- Stiffens the top plate of a lifting beam along its middle, where the beam's side webs are cut away for wheels and rollers.
- Datum: the rear face of a cross rib, and the top plate's underside. Positions are given back, then down.
- The top plate runs on beyond 1,600.
- With the beam lowered, the bogie below comes up to 81 at 357, 114 at 572 and 81 at 787, straight between. Its wheels stand on both sides from 200 to 945, nearly up to the top plate, and leave 60 mm of width.
- A roller pin crosses from 952 to 1,060, its top at 50.
- Two levers leave 62 mm of width from there on. A cylinder's valve reaches up to 60 near 1,500.
- The whole beam carries about 75 kN m near 510.
- 24 a year; road dirt, no corrosion beyond damp.

Depth gives stiffness, so the spine is as deep as its neighbours allow at each place. It is 75 deep from the rib to the first axle, 108 over the bogie's pivot and 75 again at the second axle, about 6 mm clear of the rocking bogie throughout. Before the roller pin it steps up to 47, which leaves 3 mm.

Height is short, so the section is thick: 40 mm S355, flame-cut. That still leaves 10 mm to each wheel and 11 mm to each lever. It is welded along the top plate and against the rib.

At the tail it tapers over 220 mm to a depth of 10, so that stress enters it gradually and not at a blunt weld end. The total length is 1,582. It is bent only through the top plate, so the webs still carry much of the moment.

The model, in build123d:

```python
"""Beam spine. Welded under the beam's middle from the last rib on: deepest over the bogie's pivot, as low over the roller pin as the keels, two bars welded beside it under the same plate, and tapered over the cylinder. X runs back from the rib, Y up from the top plate's underside."""

from build123d import *

SIDES = (-1, 1)  # near, far
MEDIUM = 15
LIGHT = 10
RIB_XS = (1900, 2600, 3300, 3800)
KEEL_X = 5020
KEEL = (740, 47)
KEEL_T = 40
SPINE_X, SPINE_H, SPINE_LOW, SPINE_STEP, SPINE_TAPER = RIB_XS[-1] + MEDIUM / 2, 108, 75, (4720, 4765), 220  # between the wheels, where the webs are cut up
BOGIE_X = 4380
BOGIE_HALF = 215


def datum(x, y):
    """A plane for sketching in the truck's stations, with the piece's origin at (x, y)."""
    return Plane(origin=(-x, -y, 0))


AXLE_XS = [BOGIE_X + side * BOGIE_HALF for side in SIDES]

end = KEEL_X + KEEL[0] / 2
with BuildPart() as spine:
    with BuildSketch(datum(SPINE_X, 0)):
        Polygon((SPINE_X, 0), (SPINE_X, -SPINE_LOW), (AXLE_XS[0], -SPINE_LOW), (BOGIE_X, -SPINE_H), (AXLE_XS[1], -SPINE_LOW), (SPINE_STEP[0], -SPINE_LOW),
                (SPINE_STEP[1], -KEEL[1]), (end - SPINE_TAPER, -KEEL[1]), (end, -LIGHT), (end, 0), align=None)
    extrude(amount=KEEL_T / 2, both=True)

result = spine.part
```
